- Keeps coolant out of the joint between a servo motor's frame and the hollow pedestal that carries its power connector (IP67).
- Datum: the pedestal's centre, on the frame's flat top; y points to the motor's rear.
- The pedestal's foot is 39.6 mm wide and runs from y = -22 to +19.8.
- In its middle a bare metal sole stands 0.8 mm proud and seats on the frame, as it carries the earth. The sole is a square of 32.4 mm with 7 mm corners cut off.
- Lead hole and screws all lie inside the sole.
- Outside it, four blind pockets, 5 mm across, are cored into the foot's underside at x and y = ±14.7, and open onto the gasket.
- The joint is closed once and stays shut; oil and coolant reach it from outside.
- 20,000 a year.

The sole fixes the gap at 0.8 mm, so sheet of 1 mm is squeezed by a fifth however hard the screws are pulled. Nitrile stands the oil and coolant, and a flat ring needs no more than a steel-rule die.

The opening follows the sole with 0.3 mm to spare. The rubber can't creep under the metal and spoil the earth contact, and the sole centres the gasket during assembly. Since lead hole and screws lie inside the sole, one unbroken ring seals them all and needs no holes of its own.

Outside, it measures 40.6 x 42.8 mm, half a millimetre past the foot on every side, so a slightly shifted gasket still fills the joint to its edge. The pressed band is about 3.3 mm wide at the sides and rear and 5.5 at the front, but beside the corner pockets it narrows to 2.6 (19.8 - 14.7 - 2.5). The pockets are blind, so that this outer strip is all that has to seal there, and it runs on unbroken.

The model, in FreeCAD:

```python
"""Pedestal gasket."""

import math
import FreeCAD as App
import Part
from FreeCAD import Vector

GASKET_T = 1
PEDESTAL_W = 39.6
PEDESTAL_R = 2
STEP_OUT = 2.2
SOLE_HALF, SOLE_CORNER = 16.2, 7  # the sole seats on the frame, and the gasket lies round it


def polar(radius, angle):
    return radius * math.cos(math.radians(angle)), radius * math.sin(math.radians(angle))


def spun(points, angle):
    c, s = polar(1, angle)
    return [(x * c - y * s, x * s + y * c) for x, y in points]


def all_round(points, count):
    return [p for k in range(count) for p in spun(points, 360 * k / count)]


SOLE = all_round([(SOLE_HALF, SOLE_HALF - SOLE_CORNER), (SOLE_HALF - SOLE_CORNER, SOLE_HALF)], 4)

sole = Part.Face(Part.makePolygon([Vector(x, y, 0) for x, y in SOLE + SOLE[:1]]))
sole = sole.makeOffset2D(0.3)

width, length = PEDESTAL_W + 1, PEDESTAL_W + STEP_OUT + 1
gasket = Part.makeBox(width, length, GASKET_T, Vector(-width / 2, -STEP_OUT / 2 - length / 2, 0))
corners = [e for e in gasket.Edges if e.BoundBox.ZLength > GASKET_T / 2]
gasket = gasket.makeFillet(PEDESTAL_R, corners)
gasket = gasket.cut(sole.extrude(Vector(0, 0, GASKET_T)))

result = gasket
Part.show(result)
```
